- We need a holder for two electrical sockets on the upper arm of a foundry robot, where the machine builder plugs in his tool.
- Datum: the midpoint between two M6 threads in an upright flat on the arm's casting. The threads lie 18 mm above and below it and run square to the flat. "Out" means away from the flat, "forward" toward the wrist.
- Sockets: two M23 panel sockets facing forward, 119 and 169 mm out and 124 mm below the datum. Their mounting face is 21 mm behind the datum.
- Each socket has an M20 x 1.5 thread, 9 mm long, of which its nut needs 6 mm. The body is 26 mm across flats.
- A motor passes behind: its front is 44 mm behind the datum, its underside 36 mm below it.
- Load: a tug of 80 N forward on the outer plug.
- Release agent is sprayed around it daily.
- 600 a year, one per robot.

Threads that run sideways and sockets that face forward need two faces at right angles, so this is one sheet with one bend. Laser cutting and a press brake need no tooling of their own at 600 a year.

The socket thread leaves 9 - 6 = 3 mm for the panel, which sets the sheet: 3 mm S235, zinc plated after bending against the spray. The two socket holes are 20.4 mm.

A foot 44 mm long lies on the casting with two 6.6 mm holes. They sit 21 mm from the panel's front, so the M6 heads and a key have room beside it. From the foot a strip 64 mm high runs outward in front of the motor, then the panel drops below the motor's underside, where the wires reach the sockets from behind.

The bend is the weak section. The tug acts 163 mm from it: 80 x 163 / (64 x 3² / 6) = 136 MPa. The sockets also hang 124 mm low and twist the strip, which adds 52 MPa of shear. Together that is about 163 MPa, under the 235 at which the steel yields.

CAD program (CadQuery, mm):

```python
"""User plate. x runs out, y up and z forward from the panel's back, and the foot is bent forward at the inner end.

The brief's datum lies at (-84, -36, 24).
"""

import cadquery as cq

CLEAR = {3: 3.4, 4: 4.5, 5: 5.5, 6: 6.6, 8: 9, 10: 11, 12: 13.5, 16: 17.5, 20: 22, 24: 26}
SHEET = 3
USER_PLATE_X, USER_PLATE_Y, USER_PLATE_FOOT, USER_OUTLETS = 92, -84, 44, ((35, -160), (85, -160))
SOCKETS = {"M23": (20, 1.5, 26, 20), "M17": (16, 1.5, 21, 10), "M12": (12, 1, 16, 10)}  # thread, pitch, body, height

USER_PLATE_SCREWS = [(USER_PLATE_X + 24, z) for z in (-54, -18)]


def user_plate_outline(end):
    return [(end, -4), (end, -68), (0, -68), (0, -208), (116, -208), (116, -60), (40, -4)]


foot = USER_PLATE_Y
section = [(foot, USER_PLATE_FOOT), (foot, 0), (118, 0), (118, SHEET), (foot + SHEET, SHEET), (foot + SHEET, USER_PLATE_FOOT)]

outline = (
    cq.Workplane("XY", origin=(0, 0, -1))
    .polyline(user_plate_outline(foot - 1))
    .close()
    .extrude(51)
    .edges("|Z")
    .filter(lambda e: e.Center().x > -1 and abs(e.Center().y + 68) > 1)
    .fillet(6)
    .edges(cq.selectors.NearestToPointSelector((0, -68, 24.5)))
    .fillet(8)
)

plate = (
    cq.Workplane("XZ")
    .polyline(section)
    .close()
    .extrude(230)
    .edges(cq.selectors.NearestToPointSelector((foot, -115, 0)))
    .fillet(2 * SHEET)
    .edges(cq.selectors.NearestToPointSelector((foot + SHEET, -115, SHEET)))
    .fillet(SHEET)
    .intersect(outline)
)

screw_holes = (
    cq.Workplane("YZ", origin=(foot - 1, 0, 0))
    .pushPoints([(z, x - USER_PLATE_X) for x, z in USER_PLATE_SCREWS])
    .circle(CLEAR[6] / 2)
    .extrude(10)
)
socket_holes = (
    cq.Workplane("XY")
    .pushPoints(USER_OUTLETS)
    .circle((SOCKETS["M23"][0] + 0.4) / 2)
    .extrude(SHEET)
)

result = plate.cut(screw_holes).cut(socket_holes)
```
